Customers bolt their grippers to this part, so its front must be an ISO 9409-1-50-7-M6 face: 63 h8 rim, 31.5 H7 recess, seven M6 and one 6 H7 pin hole on a 50 mm circle.

Count depth backwards from that face. At 50 mm sits the output of the last reducer, 62 mm across, with a 30 mm pilot that stands out 3 mm and eight M4 threads, also on a 50 mm circle and turned 22.5° from the pin hole. A rubber lip seal for an 80 mm shaft runs at 12 to 17 mm. At 46 mm a 3 mm gauge pin comes in from the side, 90° anticlockwise from the pin hole as seen from the front; its tip rests 33 mm from the axis and must find a notch at zero. The load is 15 kg with its centre 150 mm out, and the torque peaks at 73 N m. Make 800 a year.

Two bolt patterns share the 50 mm circle, so they alternate. The reducer's M4 screws sink through 8 mm counterbores, 28 mm deep, between the tool's threads, with 2.75 mm of metal between neighbours. That leaves a 22 mm grip, so M4 x 30 screws reach 8 mm into the reducer. At 4 kN each and a friction of 0.15 they hold 8 x 4,000 x 0.15 x 0.025 = 120 N m, against 73.

Steel suits the narrow webs and threads that are used again with every tool change, so I take 42CrMo4. Behind the 63 mm rim, an 80 mm collar from 5 to 24 mm carries the lip seal. Then a 64 mm neck passes 1 mm under the gauge pin and has a 1.5 mm vee notch for it.

The collar enters the seal back edge first. A 0.5 mm chamfer there would still be 79 mm at its small end, 3.5 mm too wide, and could fold or cut the lip. So that edge is a smooth taper from 80 down to 75.5 mm, between 19 and 24 mm deep, which slopes at 24° to the axis; the seal ends at 17 mm, so it keeps its full land.

Face, rims and both bores are turned in one chucking so they run true to each other. The holes and the notch are milled.

The model, in build123d:

```python
"""Tool flange. Its axis is Z: the tool face looks up at z = 140, and the reducer's output lies at z = 90. Only A6_GAUGE counts along X instead."""

import math
from collections import namedtuple
from build123d import *

FLANGE_X = 140  # tool face ahead of axis 5
LEAD_IN = 0.5
THREAD_PITCH = {3: 0.5, 4: 0.7, 5: 0.8, 6: 1, 8: 1.25, 10: 1.5, 12: 1.75, 16: 2, 20: 2.5}
CLEARANCE = {3: 3.4, 4: 4.5, 5: 5.5, 6: 6.6, 8: 9, 10: 11, 12: 13.5, 16: 18, 20: 22}
Wave = namedtuple("Wave", "flange_d flange body_d length out_d plate cup_d bore out_circle out_screw circle screw pilot hub grams")
FLANGE_GEAR = Wave(90, 17, 70, 36, 62, 11, 44, 10, 50, 4, 80, 4, 30, 46, 950)
GAUGE_LENGTH = {"A1": 150, "A2": 47, "A3": 47, "A4": 11, "A5": 31, "A6": 23}  # from the cap to the pin's tip
GAUGE_T = 6
GAUGE_GAP = 1
NOTCH = 1.5
OUTPUT_X = 90
X, Y, Z = Vector(1, 0, 0), Vector(0, 1, 0), Vector(0, 0, 1)
CENTRE = [(0, 0)]


def polar(r, angle, x=0, y=0):
    return x + r * math.cos(math.radians(angle)), y + r * math.sin(math.radians(angle))


def circle_of(d, count, start=0):
    return [polar(d / 2, start + 360 * k / count) for k in range(count)]


def at(x, y, z, normal, along=None):
    """A plane; its own x is X, or Y if it faces along X."""
    return Plane((x, y, z), along or (Y if abs(normal.X) > 0.9 else X), normal)


def across(x, normal=X):
    return at(x, 0, 0, normal)


def corners(*points):
    """The circles at a polygon's corners (x, y, radius); a hollow corner gets a negative radius."""
    circles = []
    for before, (x, y, *r), after in zip(points[-1:] + points, points, points[1:] + points):
        a, b = (Vector(p[0] - x, p[1] - y).normalized() for p in (before, after))
        turn = b.cross(a).Z
        centre = Vector(x, y) + (a + b) * (r[0] / abs(turn) if r else 0)
        circles.append((centre.X, centre.Y, math.copysign(r[0], turn) if r else 0))
    return circles


def tangents(circles):
    """The straight stretches of a string laid anticlockwise round circles (x, y, radius)."""
    lines = []
    for (x0, y0, r0), (x1, y1, r1) in zip(circles, circles[1:] + circles):
        angle = math.degrees(math.atan2(y1 - y0, x1 - x0) - math.acos((r0 - r1) / math.hypot(x1 - x0, y1 - y0)))
        lines.append((polar(r0, angle, x0, y0), polar(r1, angle, x1, y1)))
    return lines


def outline(circles):
    """The face inside that string."""
    if len(circles) == 1:
        return Face(Wire.make_circle(circles[0][2], Plane(circles[0][:2])))
    lines, edges = tangents(circles), []
    for (a, b), (c, _) in zip(lines, lines[1:] + lines):
        edges.append(Edge.make_line(a, b))
        if math.dist(b, c) > 1e-6:
            edges.append(Edge.make_tangent_arc(b, Vector(b) - Vector(a), c))
    return Face(Wire(edges))


def prism(plane, circles, height):
    return Solid.extrude(plane * outline(circles), plane.z_dir * height)


def spun(plane, *points, chamfered=False):
    """A profile of (radius, height, corner radius) revolved about the plane's normal."""
    if chamfered:
        points = dict.fromkeys((round(r, 6), round(z, 6)) for line in tangents(corners(*points)) for r, z in line)
    return plane * Solid.revolve(Plane.XZ * outline(corners(*points)), 360, Axis.Z)


def ring(bore, d, z0, z1, plane=Plane.XY):
    return spun(plane, (bore / 2, z0), (d / 2, z0), (d / 2, z1), (bore / 2, z1))


def stepped(start, *steps, hole=False, edge=LEAD_IN):
    """The (radius, z) line of a shaft or bore from steps (diameter, z at its end), with its standing edges chamfered."""
    line, way = [], -1 if hole else 1
    for k, (d, end) in enumerate(steps):
        first, last = (min(edge, max(0, way * (d - steps[n][0]) / 4)) if 0 <= n < len(steps) else edge for n in (k - 1, k + 1))
        line += [(d / 2 - way * first, start), (d / 2, start + first), (d / 2, end - last), (d / 2 - way * last, end)]
        start = end
    return list(dict.fromkeys(line))


Turned = namedtuple("Turned", "outside inside", defaults=[()])


def half_section(shape):
    inside = shape.inside or [(0, shape.outside[0][1]), (0, shape.outside[-1][1])]
    return Plane.XZ * outline(corners(*shape.outside, *inside[::-1]))


Cut = namedtuple("Cut", "kind plane size depth spots fine", defaults=[CENTRE, None])


def pitch_of(cut):
    return cut.fine or THREAD_PITCH[cut.size]


def cutter(cut):
    kind, _, size, depth, *_ = cut
    if kind == "face":
        return prism(Plane.XY, size if isinstance(size, list) else [(0, 0, size / 2)], depth)
    if kind == "pocket":
        return prism(Plane.XY, size, -depth)
    if kind in ("groove", "recess"):
        return ring(*size, -depth, 0)
    if kind == "notch":
        ends = [spun(at(x, 0, 0, Z), (0, -depth), (depth, 0), (0, 0)) for x in (-size / 2, size / 2)]
        return prism(across(-size / 2), corners((0, -depth), (depth, 0), (-depth, 0)), size).fuse(*ends)
    r = size / 2
    if kind == "bore":
        return spun(Plane.XY, (0, -depth), (r, -depth), (r, -LEAD_IN), (r + LEAD_IN, 0), (0, 0))
    if kind == "tap":
        core, floor = r - pitch_of(cut) / 2, -depth - 2.5 * pitch_of(cut)
        return spun(Plane.XY, (0, floor), (core, floor), (core, -depth), (r, -depth), (r, 0), (0, 0))
    return ring(0, size, -depth, 0)


def machine(cuts):
    """Takes the machined features out of the part being built."""
    for cut in cuts:
        tool = cutter(cut)
        add([cut.plane * Pos(*spot) * tool for spot in cut.spots], mode=Mode.SUBTRACT)


def gauge_reach(axis):
    """From a gauge's seat to the notched land on the next link."""
    return GAUGE_LENGTH[axis] + GAUGE_GAP - GAUGE_T


def eight(d):
    return circle_of(d, 8, 22.5)


FLANGE_NECK = 64
A6_GAUGE = at(94, -FLANGE_NECK / 2 - gauge_reach("A6"), 0, -Y, Z)
SEAL_TAPER = (75.5, 5)  # small end and length of the collar's back edge, which enters the lip seal first: smooth and free of burrs
FLANGE_LINE = stepped(OUTPUT_X, (FLANGE_NECK, 116), (80, FLANGE_X - 5), (63, FLANGE_X))
FLANGE_LINE[3:5] = [(SEAL_TAPER[0] / 2, 116), (80 / 2, 116 + SEAL_TAPER[1])]  # in place of that edge's chamfer
TOOL_FLANGE = Turned(FLANGE_LINE, stepped(OUTPUT_X, (FLANGE_GEAR.pilot, FLANGE_X - 6), (31.5, FLANGE_X), hole=True))
TOOL_FACE, TOOL_GRIP = at(0, 0, FLANGE_X, Z), 22
TOOL_SCREWS = Cut("tap", TOOL_FACE, 6, 12, circle_of(50, 8, 90)[1:])
A6_NOTCH = Cut("notch", at(-FLANGE_NECK / 2, 0, A6_GAUGE.origin.X, -X, Z), 14, NOTCH)
TOOL_FLANGE_CUTS = [TOOL_SCREWS, Cut("ream", TOOL_FACE, 6, 8, [(0, 25)]), Cut("bore", TOOL_FACE, 8, FLANGE_X - OUTPUT_X - TOOL_GRIP, eight(FLANGE_GEAR.out_circle)),
                    Cut("drill", TOOL_FACE, CLEARANCE[4], FLANGE_X - OUTPUT_X, eight(FLANGE_GEAR.out_circle)), A6_NOTCH]
shape = TOOL_FLANGE
cuts = TOOL_FLANGE_CUTS
tooth_gaps = None

with BuildPart() as piece:
    revolve(half_section(shape), Axis.Z)
    machine(cuts)
    if tooth_gaps:
        add(tooth_gaps, mode=Mode.SUBTRACT)

result = piece.part
```
